Once a coil lies in its stator slot, something must close the slot toward the rotor, hold the wires in and insulate them from the tooth tips. The slot's inner end is at radius 32.2 mm from the motor's axis, 6.1 mm wide and widening outward by 20 degrees in all; its mouth into the bore is 2.5 mm wide. A film liner, 0.3 mm thick with 0.11 mm of play behind it, covers both sides up to that radius and stands out 2 mm beyond each end of the 110 mm stack. The part slides in lengthwise together with the coil, and varnish then bonds it. The drive runs on 400 V, and the winding may reach 140 °C. With 18 slots in each of 3,000 motors, 54,000 are used a year.

A flat strip would hold the wires, but would leave only its edge between the copper and the tooth tips. I use a U-shaped cap instead: its legs reach 4 mm down inside the liner, so a leakage path has to run that far between two layers of film.

The section is constant, so it is bought as a profile, drawn through a heated die from strip and cut to 114 mm, flush with the liner's ends. Plain polyester is only class B, good for 130 °C, and the winding may reach 140 °C; the strip must therefore be polyester film faced with polyester fleece, of class F, good for 155 °C. The wall is 0.5 mm, stiff enough to push in lengthwise and thin enough to leave the slot to the copper.

Across its top the cap measures 5.2 mm. It therefore laps the 2.5 mm mouth by about 1.4 mm on each side and cannot drop into the air gap. The legs spread with the slot, and the corners are rounded, 0.8 mm outside and 0.3 inside.

CAD program (build123d, mm):

```python
"""Slot wedge."""

import math
from build123d import *

STATOR_BORE = 62
SHEET = 0.5
SHEETS = 220
SLOTS = 18
TOOTH_W = 5.2
TOOTH_TIP = 1.2
LINER_T, LINER_PLAY, CUFF = 0.3, 0.11, 2  # the play takes up the stagger of the stack; varnish fills it
WEDGE_T, WEDGE_R, WEDGE_LAP = 0.5, 0.3, 4  # a cap over the coil, whose legs lap the liner
STACK = SHEET * SHEETS
SLOT_TOP = STATOR_BORE / 2 + TOOTH_TIP


def slope(degrees):
    return math.tan(math.radians(degrees))


def outline(corners):
    """A flat face through corners (x, y) or (x, y, radius)."""
    with BuildSketch() as face:
        with BuildLine():
            Polyline(*[c[:2] for c in corners], close=True)
        make_face()
        for radius in sorted({c[2] for c in corners if len(c) > 2}):
            spots = [Vector(c[:2]) for c in corners if c[2:] == (radius,)]
            fillet([v for v in face.vertices() if any((Vector(v) - s).length < 1e-6 for s in spots)], radius)
    flat = face.face()
    return flat if flat.normal_at().Z > 0 else -flat


def slot_side(x, inset=0.0):
    """Half the width of the slot along +x, between parallel teeth."""
    half_pitch = 180 / SLOTS
    return x * slope(half_pitch) - (TOOTH_W / 2 + inset) / math.cos(math.radians(half_pitch))


def wedge_corners(top, end, inset, radius):
    return [(end, slot_side(end, inset)), (top, slot_side(top, inset), radius), (top, -slot_side(top, inset), radius), (end, -slot_side(end, inset))]


LINED, WEDGE_END = LINER_PLAY + LINER_T, SLOT_TOP + WEDGE_LAP

with BuildPart() as wedge:
    extrude(outline(wedge_corners(SLOT_TOP, WEDGE_END, LINED, WEDGE_R + WEDGE_T)), STACK + 2 * CUFF)
    extrude(outline(wedge_corners(SLOT_TOP + WEDGE_T, WEDGE_END + 1, LINED + WEDGE_T, WEDGE_R)), STACK + 2 * CUFF, mode=Mode.SUBTRACT)

result = wedge.part
```
